The front end wall and half the floor of a wheelchair's sealed chassis. Millimetres from the floor under the axle: x ahead, y left, z up. 100 a year; rain outside. The press brake cannot fold a deep U.

- Welded to the rear half at x 0 and to side plates at y ±195. Underside z 110, wall's outer face x 184, top z 478.
- Clear bay for a moving support: y ±21, from x 95 forward, open to the top.
- Support unit: M6 at y ±41, z 235, 330, 425; pulls inward with 1 kN a side.
- Lid's underside z 480; must bear on metal beside the bay.
- Shelf: M5 at y ±75, ±135, z 222.
- Foot brackets, screwed from outside: M6 at y ±113, z 135, 155, 175, 195.
- Front panel: M4 at y ±105, z 255; ±166.5, 344.1; ±183.5, 407.9.
- Breaker: boot 24 high, 46 wide at y -88, z 425; M4 at z 399, 451.
- Cables: 10 at y ±175, z 376.
- Floor units: M4 at x 71 and 135, y 75, 167, -54, -176; and x 20, y 0.

One L-shaped sheet with a single bend suits the press brake; the other half closes the U.

The support's pull sets the thickness. 1 kN acts 154 mm from the side weld, so 154 N m bend about 348 mm of wall height. In 4 mm sheet that is 154,000/(348 × 4²/6) = 166 MPa, well inside S355. In 3 mm it would be 295, which leaves little in hand.

The bay is cut through floor and wall in the flat, with 6 mm corners. Beside it the wall stands 2 mm higher over 8 mm on each side. These two rests meet the lid at z 480, so the lid's load stays off its foam.

The M4 threads for front panel and floor units are tapped straight into the 4 mm sheet; the breaker has its own threads, so its screws pass through 4.5 mm holes. The foot brackets' M6 screws get self-clinching nuts, in 8.75 mm holes, because nobody can reach behind them later. The breaker's opening is 25 by 47, which leaves its boot 0.5 mm all round.

The long edges are broken by 0.3 mm with a brush before bending, while the sheet is flat.

The model, in CadQuery:

```python
"""Front tub half."""

import math
import cadquery as cq

CLINCH = {4: (5.4, 1.4, 7.9, 2), 5: (6.4, 1.4, 8.7, 2), 6: (8.75, 1.4, 11.1, 4.1), 8: (10.5, 1.4, 12.7, 5.5)}  # self-clinching nuts, type S: hole, shank's length, diameter, height
CHEEK_SCREW_Y = 41
CHEEK_SCREWS = (235, 330, 425)
FLOOR_Z, TUB_T, TUB_X, TUB_Y, TUB_TOP, TUB_BEND = 110, 4, 184, 195, 478, 4
FOAM_GAP = 2
LID_T = 5
LID_Z = TUB_TOP + FOAM_GAP + LID_T
LID_REST = 8
EDGE_BREAK = 0.3  # sheets too large to tumble are brushed, which breaks their edges
BAY_Y, BAY_NOTCH_X = 21, 95  # half the width of a support's bay; where the floor's notch ends
SHELF_SCREWS = ((75, 135), 222)
PROP_AT = (20, 0)
SERVO_AT = (103, 121)
SERVO = (84, 80, 36)
CHOPPER_AT = (103, -115)
CHOPPER = (84, 110, 36)
BREAKER_AT = (-88, 425)
BREAKER = (64, 57, 48)
BREAKER_BOOT = (24, 46, 16)
GROMMET_D = 10
LAMP_AT = (175, 376)
LAMP_LEAN = 15
LAMP_PITCH = 66
FRONT_FOOT = (105, 255)
CARRIER_Y = 90
CARRIER_LIP = 34
CARRIER_ROWS = (135, 155, 175, 195)
SIDES = (-1, 1)  # right, left

FLOOR_TOP, WALL_X = FLOOR_Z + TUB_T, TUB_X - TUB_T
CARRIER_HOLE_Y = CARRIER_Y + CARRIER_LIP - 11


def feet(middle, size):
    """The screw holes of a boxed unit with a flange on its two y sides."""
    return [(middle[0] + e * (size[0] / 2 - 10), middle[1] + s * (size[1] / 2 + 6)) for s in SIDES for e in SIDES]


def on_sides(holes):
    return [(s * y, z) for s in SIDES for y, z in holes]


lean = math.radians(LAMP_LEAN)
STANDOFF_AT = [(LAMP_AT[0] + e * LAMP_PITCH / 2 * math.sin(lean), LAMP_AT[1] + e * LAMP_PITCH / 2 * math.cos(lean)) for e in SIDES]
BREAKER_SCREWS = [(BREAKER_AT[0], BREAKER_AT[1] + e * (BREAKER[0] / 2 - 6)) for e in SIDES]

# holes through the front wall: (y, z) and diameter
WALL_HOLES = [
    (on_sides([(CHEEK_SCREW_Y, z) for z in CHEEK_SCREWS]), 6.6),
    (on_sides([(y, SHELF_SCREWS[1]) for y in SHELF_SCREWS[0]]), 5.5),
    (on_sides([LAMP_AT]), GROMMET_D),
    (BREAKER_SCREWS, 4.5),
    (on_sides([*STANDOFF_AT, FRONT_FOOT]), 4),
    (on_sides([(CARRIER_HOLE_Y, z) for z in CARRIER_ROWS]), CLINCH[6][0]),
]
FLOOR_TAPS = [PROP_AT, *feet(SERVO_AT, SERVO), *feet(CHOPPER_AT, CHOPPER)]

# the bent sheet
outer_bend = TUB_BEND + TUB_T
tub = (
    cq.Workplane("XZ")
    .moveTo(0, FLOOR_Z)
    .lineTo(TUB_X - outer_bend, FLOOR_Z)
    .tangentArcPoint((outer_bend, outer_bend))
    .lineTo(TUB_X, TUB_TOP)
    .lineTo(WALL_X, TUB_TOP)
    .lineTo(WALL_X, FLOOR_TOP + TUB_BEND)
    .tangentArcPoint((-TUB_BEND, -TUB_BEND))
    .lineTo(0, FLOOR_TOP)
    .close()
    .extrude(TUB_Y, both=True)
)

# the lid's rests
rests = cq.Workplane("XY", origin=(TUB_X - TUB_T / 2, 0, TUB_TOP)).box(
    TUB_T, 2 * (BAY_Y + LID_REST), FOAM_GAP, centered=(True, True, False)
)

# the support's bay
bay = (
    cq.Workplane("XY", origin=(BAY_NOTCH_X + 50, 0, 0))
    .box(100, 2 * BAY_Y, LID_Z, centered=(True, True, False))
    .edges("|Z")
    .fillet(6)
)

# behind the front wall, its handle through it
breaker_window = (
    cq.Workplane("XY")
    .box(TUB_T, BREAKER_BOOT[1] + 1, BREAKER_BOOT[0] + 1)
    .edges("|X")
    .fillet(3)
    .translate((TUB_X - TUB_T / 2, *BREAKER_AT))
)

tub = tub.union(rests).cut(bay).cut(breaker_window)

# all edges but those across the sheet's thickness and those along the bend
tub = (
    tub.edges()
    .filter(lambda e: round(e.Length(), 3) not in (TUB_T, TUB_Y - BAY_Y))
    .chamfer(EDGE_BREAK)
)

for places, d in WALL_HOLES:
    tub = tub.cut(cq.Workplane("YZ", origin=(WALL_X, 0, 0)).pushPoints(places).circle(d / 2).extrude(TUB_T))
tub = tub.cut(cq.Workplane("XY", origin=(0, 0, FLOOR_Z)).pushPoints(FLOOR_TAPS).circle(4 / 2).extrude(TUB_T))

result = tub
```
